- One of the two pivots on which a robot's wrist bends in its fork. A fast gear shaft also passes through it. Distances run along the bend axis from the wrist's centre.
- Wrist: flat face at 41.5, 35 mm bore, six M4 threads on 44 mm.
- Fork: ball bearing 55 × 72 × 9, from 44 to 53. The trunnion goes in from outside through the fork's 72 mm bore, together with the bearing.
- The bearing's outer ring is held in the fork by retaining compound, yet the trunnion must come out for repair.
- Gear shaft: two bearings 12 × 24 × 6, at 22 to 28 and 46 to 52; 18 mm locknut beyond. A pulley's hub starts at 62.
- Radial load about 730 N in a hard stop.
- 400 a year.

Outside and inside of this pivot must be concentric: the wrist turns on the one, a gear shaft runs in the other. Turning makes both, and the 55 mm bearing seat is then ground for a light press fit.

A 35 mm spigot centres it in the wrist. The bearing is pushed on from the inner end, against a shoulder 59 mm across at 53. A wheel can't finish a sharp corner at this shoulder, and the bearing clears a radius of only 0.3 mm there. So a relief groove 1 mm wide and 0.2 mm deep is turned in the seat at the shoulder before grinding; it leaves 1.3 mm of wall to the screws' counterbores. Everything stays under 72 mm, so it passes the fork's bore. Inside, a long land between 28 and 46 spaces the shaft's bearings, and the outer seat runs open to the end for the locknut.

Six M4 screws have their heads sunk 4.5 mm. The counterbores come within 1.5 mm of the ground seat, which is one reason for C45 and not aluminium. Two tapped M4 holes on the same circle take jacking screws. These push against the wrist's face and force the trunnion out.

CAD program (OpenSCAD, mm):

```openscad
// Trunnion.

$fn = 192;

LEAD = 0.5;  // lead-in chamfer
PLAY = 0.015;  // off the radius of a spigot
CLEAR = 4.5;  // M4
SINK = 8;  // M4
WRIST_HALF = 41.5;
CARTRIDGE_R = 17.5;
CARTRIDGE_START = 22;
TRUNNION_R = 27.5;
TRUNNION_PCD = 44;
TRUNNION_END = 56;
CHEEK_BEARING_AT = 44;
CHEEK_BEARING = [55, 72, 9];  // 6811
MITRE_BEARING = [12, 24, 6];  // 6901
PINION_SPAN = 30;
eps = 0.01;

module ring(pcd, count, start = 0) {
    for (k = [0 : count - 1])
        rotate(start + 360 * k / count)
            translate([pcd / 2, 0, 0])
                children();
}

// Seats for two mitre bearings with a land between them, from the far end back.
function bearing_bores(start, span, end) =
    let (r = MITRE_BEARING[1] / 2, width = MITRE_BEARING[2]) [
        [r + LEAD, end],
        [r, end - LEAD],
        [r, start + span - width],
        [r - 1.5, start + span - width],
        [r - 1.5, start + width],
        [r, start + width],
        [r, start + 0.3],
        [r + 0.3, start]
    ];

SPIGOT = [
    [CARTRIDGE_R - 0.8, CARTRIDGE_START],
    [CARTRIDGE_R - PLAY, CARTRIDGE_START + 0.8]
];
TRUNNION_SHOULDER = CHEEK_BEARING_AT + CHEEK_BEARING[2];
TRUNNION_GRIP = 10;
TRUNNION_SEAT_R = TRUNNION_R + 0.005;  // k5
RELIEF_W = 1;  // groove at the shoulder, where the grinding wheel runs out
RELIEF_DEEP = 0.2;
TRUNNION_OUTSIDE = concat(SPIGOT, [
    [CARTRIDGE_R - PLAY, WRIST_HALF],
    [TRUNNION_R - 0.8, WRIST_HALF],
    [TRUNNION_SEAT_R, WRIST_HALF + 0.8],
    [TRUNNION_SEAT_R, TRUNNION_SHOULDER - RELIEF_W],
    [TRUNNION_SEAT_R - RELIEF_DEEP, TRUNNION_SHOULDER - RELIEF_W],
    [TRUNNION_SEAT_R - RELIEF_DEEP, TRUNNION_SHOULDER],
    [TRUNNION_R + 2, TRUNNION_SHOULDER],
    [TRUNNION_R + 2, TRUNNION_END - LEAD],
    [TRUNNION_R + 2 - LEAD, TRUNNION_END]
]);

// A hole through the flange.
module through(d) {
    translate([0, 0, WRIST_HALF - eps])
        cylinder(d = d, h = TRUNNION_END - WRIST_HALF + 2 * eps);
}

module trunnion_cuts() {
    // screws
    ring(TRUNNION_PCD, 6, 30) {
        through(CLEAR);
        translate([0, 0, WRIST_HALF + TRUNNION_GRIP])
            cylinder(d = SINK, h = TRUNNION_END - WRIST_HALF - TRUNNION_GRIP + eps);
    }
    // jacking threads
    ring(TRUNNION_PCD, 2)
        through(4);
}

module trunnion() {
    difference() {
        rotate_extrude()
            polygon(concat(TRUNNION_OUTSIDE, bearing_bores(CARTRIDGE_START, PINION_SPAN, TRUNNION_END)));
        trunnion_cuts();
    }
}

trunnion();
```
